We need the piece that presses down on the upper run of a roller chain to take up its slack. The chain runs both ways at about 0.05 m/s in an oiled, closed housing.

Datum: top face of the supporting post; x = 0 is the housing's centre plane, y runs along the chain.
- Chain: centred at x = 7.7 mm, 8.6 mm wide.
- Post top: x = 14 to 32, y = ±13.
- Guide pins: 5 mm, at x = 19, y = ±8, standing 32 mm high.
- M5 thread in the post at x = 19, y = 0.
- The pressing face starts 15 mm above the post and must be adjustable 13 mm down, then locked.
- Nothing may cross x = 0. The cover is 50 mm up; a resistor screwed under it, right over the shoe, leaves 42 mm above the post.
- Upward push: 0.4 kN new, 0.9 kN in short peaks when worn.
- 80 a year.

The chain slides on this face all its life, so the shoe is acetal, milled from plate. The underside is an arc of 20 mm radius, which bends the chain gently in both directions. The top is flat for the screw head.

The block is 31 × 26 × 14 mm. It starts 1 mm from the centre plane and reaches to the post's outer edge. Two 5.1 mm holes slide on the pins. A cap screw through a 5.5 mm hole pulls the shoe down, and a set screw in its heel, at x = 28, pushes against the post. The two brace each other and stop the overhanging end from tipping up.

The weakest section is across the three holes, 11.3 mm from the chain. It sees about 21 MPa new and 48 MPa in peaks at the end of wear, against a yield near 65 MPa. That is acceptable for short peaks, but not for a standing load.

A bare screw head would be worse off. The overhang raises the cap screw's pull to 20.3 / 9 × 0.9 = 2.0 kN in peaks, and its 8.5 mm head has only 33 mm² of acetal round the hole: 62 MPa, close to yield before the two screws are even tightened against each other. The head could sink in and let the chain go slack. So it bears on a stainless M5 washer, 10 mm across and 1 mm thick, which brings this down to 37 MPa before tightening and clears the pins by 0.5 mm. At the start the head's top then stands 15 + 14 + 1 + 5 = 35 mm above the post, clear of the resistor, and a 40 mm screw still has 10 mm of thread in the post.

CAD program (FreeCAD, mm):

```python
"""Tensioner shoe. x runs along the chain, y up from the lowest line of the pressing face, z outward from the housing's centre plane."""

import math
import FreeCAD as App
import Part
from FreeCAD import Vector

PLAY = 0.1
CLEAR = {1.6: 1.8, 2.5: 2.9, 3: 3.4, 4: 4.5, 5: 5.5, 6: 6.6, 8: 9}
SHOE_R = 20
SHOE_L = 26
SHOE_H = 14
SHOE_IN = 1
POST_OUT = 32
PULL_X = 19  # the cap screw here has a washer under its head, 10 across and 1 thick
HEEL_X = 28
SHOE_PIN = (5, 45)
SHOE_PIN_Y = 8
Y = Vector(0, 1, 0)
Z = Vector(0, 0, 1)


def drilled(d, place):
    """A hole down -y, right through the shoe."""
    return Part.makeCylinder(d / 2, SHOE_H + 2, place + Y, -Y)


def shoe_outline():
    """Seen from the side, with the crest at the origin."""
    rise = SHOE_R - math.sqrt(SHOE_R**2 - (SHOE_L / 2) ** 2)
    a = Vector(SHOE_L / 2, rise, 0)
    b = Vector(SHOE_L / 2, SHOE_H, 0)
    c = Vector(-SHOE_L / 2, SHOE_H, 0)
    d = Vector(-SHOE_L / 2, rise, 0)
    sides = Part.makePolygon([a, b, c, d])
    crest = Part.Arc(d, Vector(0, 0, 0), a).toShape()
    return Part.Face(Part.Wire(sides.Edges + [crest]))


SHOE_HOLES = [[Vector(y, SHOE_H, x) for x, y in places] for places in ([(PULL_X, 0)], [(HEEL_X, 0)], [(PULL_X, s * SHOE_PIN_Y) for s in (1, -1)])]

shoe = shoe_outline().translated(Z * SHOE_IN).extrude(Z * (POST_OUT - SHOE_IN))
for d, places in zip((CLEAR[5], 5, SHOE_PIN[0] + PLAY), SHOE_HOLES):
    for place in places:
        shoe = shoe.cut(drilled(d, place))

result = shoe
Part.show(result)
```
